- Free-running end wheel for the rubber track belt of a climbing robot; low mass matters.
- Datum: the belt's middle plane, z = 0, with z toward the frame.
- Belt: 64 mm wide, running on a 100 mm diameter. Its inner lugs are 12 mm wide and 6.5 mm high, at z = 0, and must be guided sideways but not driven.
- Axle: 12 mm, with two 12 × 21 × 5 mm bearings at z = -32 to -27 and 26 to 31. A spacer of 14.8 mm lies between their inner rings.
- The frame's wall stands at z = 36.
- Load: up to 500 N from belt and bark, at about 30 rpm. The belt pulls at z = 0; the bark presses anywhere from z = -21 (thick trunks) to z = 29 (thin ones).
- Rain, dust and chaff.
- Number needed: 100 a year.

What matters is a wide rim that stays round while weighing little. A solid drum would be heavy, so I make a hollow one: a web at each end and six 1.2 mm spokes between them, which carry the rim across its whole width. Powder printing in PA12 gives this closed form without a mould. Round openings in both webs let the powder out.

The drum is 68 mm wide. It stands 3 mm past the belt on the outer side and 1 mm on the frame's side, where 3 mm remain to the wall. Its running wall is 2.2 mm. A groove 12.8 mm wide and 7.5 mm deep guides the lugs with 0.4 mm of play on each side and 1 mm under their tips.

The belt pulls midway between the bearings, but a thin trunk presses at z = 29, right over the bearing on the frame's side. At worst that one takes about the whole 500 N; its size bears some 900 N at rest, so it holds. Printing isn't exact enough for their fit, so the seats are bored afterwards to 20.92 mm, with a wall of 3 mm round them.

The part in build123d (millimetres):

```python
"""Tail wheel. A drum with a web at each end and spokes between them, which carry the rim across its whole width.
The belt's middle plane lies at z = -16 here, so every z is 16 less than in the brief."""

import math
from build123d import *

WALL = 1.6
BEARINGS = {"6901": (12, 24, 6, 15.8), "608": (8, 22, 7, 13.2), "6803": (17, 26, 5, 19.9), "6801": (12, 21, 5, 14.9)}
PRINT_PRESS = 0.08  # a bearing's interference in nylon
WHEEL_R = 50
WHEEL_T = (-51, 17)
TAIL_RIM = 2.2
BELT_MID = -16
LUG_W = 12
LUG_H = 6.5
TAIL_BEARINGS = (-48, 10)


def polar(r, degrees, about=(0, 0)):
    return about[0] + r * math.cos(math.radians(degrees)), about[1] + r * math.sin(math.radians(degrees))


def ring(r, count, start=0):
    return [polar(r, start + 360 * k / count) for k in range(count)]


def moved(points, by, degrees=0):
    c, s = polar(1, degrees)
    return [(by[0] + p[0] * c - p[1] * s, by[1] + p[0] * s + p[1] * c, *p[2:]) for p in points]


def corners(points):
    """For each corner (x, y, radius) of an outline: where its arc starts, its middle and its end."""
    out = []
    for before, here, after in zip(points[-1:] + points[:-1], points, points[1:] + points[:1]):
        p, r = Vector(*here[:2]), here[2] if len(here) > 2 else 0
        a, b = (Vector(*before[:2]) - p).normalized(), (Vector(*after[:2]) - p).normalized()
        half = math.acos(max(-1, min(1, a.dot(b)))) / 2
        out.append((p + a * (r / math.tan(half)), p + (a + b).normalized() * (r / math.sin(half) - r), p + b * (r / math.tan(half))) if r else (p, p, p))
    return out


def shrunk(points, by):
    """An outline's points, with every edge moved inward."""
    turn = math.copysign(1, sum(a[0] * b[1] - a[1] * b[0] for a, b in zip(points, points[1:] + points[:1])))
    out = []
    for before, here, after in zip(points[-1:] + points[:-1], points, points[1:] + points[:1]):
        p, r = Vector(*here[:2]), here[2] if len(here) > 2 else 0
        a, b = (p - Vector(*before[:2])).normalized(), (Vector(*after[:2]) - p).normalized()
        p += Vector(-a.Y - b.Y, a.X + b.X) * (turn * by / (1 + a.dot(b)))
        out.append((p.X, p.Y, r and max(r - by * turn * math.copysign(1, a.cross(b).Z), 0)))
    return out


def outline(points, inset=0):
    """A sketch through points (x, y), or (x, y, radius) for a rounded corner."""
    ends, edges = corners(shrunk(list(points), inset)), []
    for (start, middle, end), (following, _, _) in zip(ends, ends[1:] + ends[:1]):
        if start != end:
            edges.append(Edge.make_three_point_arc(start, middle, end))
        if (following - end).length > 1e-6:
            edges.append(Edge.make_line(end, following))
    with BuildSketch(mode=Mode.PRIVATE) as sketch:
        make_face(edges)
    return sketch.sketch


def box_outline(x0, y0, x1, y1, r=0):
    return [(x0, y0, r), (x1, y0, r), (x1, y1, r), (x0, y1, r)]


def slab(sketch, z0, z1, mode=Mode.ADD, on=Plane.XY):
    """Extrudes a sketch, or an outline's points, between two heights above a plane."""
    sketch = outline(sketch) if isinstance(sketch, (list, tuple)) else sketch
    extrude(on.offset(z0) * sketch, amount=z1 - z0, dir=on.z_dir, mode=mode)


def posts(points, d, z0, z1, mode=Mode.ADD, on=Plane.XY):
    with Locations(*[on.location * Pos(x, y, (z0 + z1) / 2) for x, y in points]):
        Cylinder(d / 2, abs(z1 - z0), mode=mode)


def bores(points, d, z0, z1, on=Plane.XY):
    posts(points, d, z0, z1, Mode.SUBTRACT, on)


def turned(profile, mode=Mode.ADD):
    """Revolves points (radius, z) about Z."""
    revolve(Plane.XZ * outline(profile), Axis.Z, mode=mode)


def seat(number, tight=0.02):
    """The radius of the seat that a bearing's outer ring is pressed into."""
    return (BEARINGS[number][1] - tight) / 2


LUG_ROOM = (BELT_MID - LUG_W / 2 - 0.4, BELT_MID + LUG_W / 2 + 0.4)  # the sides of the groove that guides the lugs

rim, groove, bore, (outer, inner) = WHEEL_R - TAIL_RIM, WHEEL_R - LUG_H - 1, seat("6801", PRINT_PRESS), TAIL_BEARINGS
with BuildPart() as wheel:
    turned([(0, WHEEL_T[0]), (WHEEL_R, WHEEL_T[0]), (WHEEL_R, LUG_ROOM[0]), (groove, LUG_ROOM[0]), (groove, LUG_ROOM[1]), (WHEEL_R, LUG_ROOM[1]), (WHEEL_R, WHEEL_T[1]), (rim, WHEEL_T[1]), (rim, inner + 5), (0, inner + 5)])
    with BuildPart(mode=Mode.SUBTRACT):
        turned([(rim, inner + 5 - WALL), (rim, LUG_ROOM[1] + WALL), (groove - WALL, LUG_ROOM[1] + WALL), (groove - WALL, LUG_ROOM[0] - WALL), (rim, LUG_ROOM[0] - WALL), (rim, WHEEL_T[0] + WALL),
                (13.5, WHEEL_T[0] + WALL), (13.5, outer + 6), (11, outer + 9), (11, inner - 4), (13.5, inner - 1), (13.5, inner + 5 - WALL)])
        for k in range(6):  # spokes
            slab(moved(box_outline(0, -0.6, WHEEL_R, 0.6), (0, 0), 60 * k + 30), *WHEEL_T, Mode.SUBTRACT)
    bores(ring(28, 6), 14, *WHEEL_T)
    bores(ring(30, 6), 25, inner + 5 - WALL, WHEEL_T[1])  # wider in the inner web
    turned([(0, WHEEL_T[0]), (11, WHEEL_T[0]), (bore, WHEEL_T[0] + 0.5), (bore, outer + 5), (9.3, outer + 5), (9.3, inner), (bore, inner), (bore, inner + 4.5), (11, inner + 5), (0, inner + 5)], Mode.SUBTRACT)  # seats for 6801 bearings

result = wheel.part
```
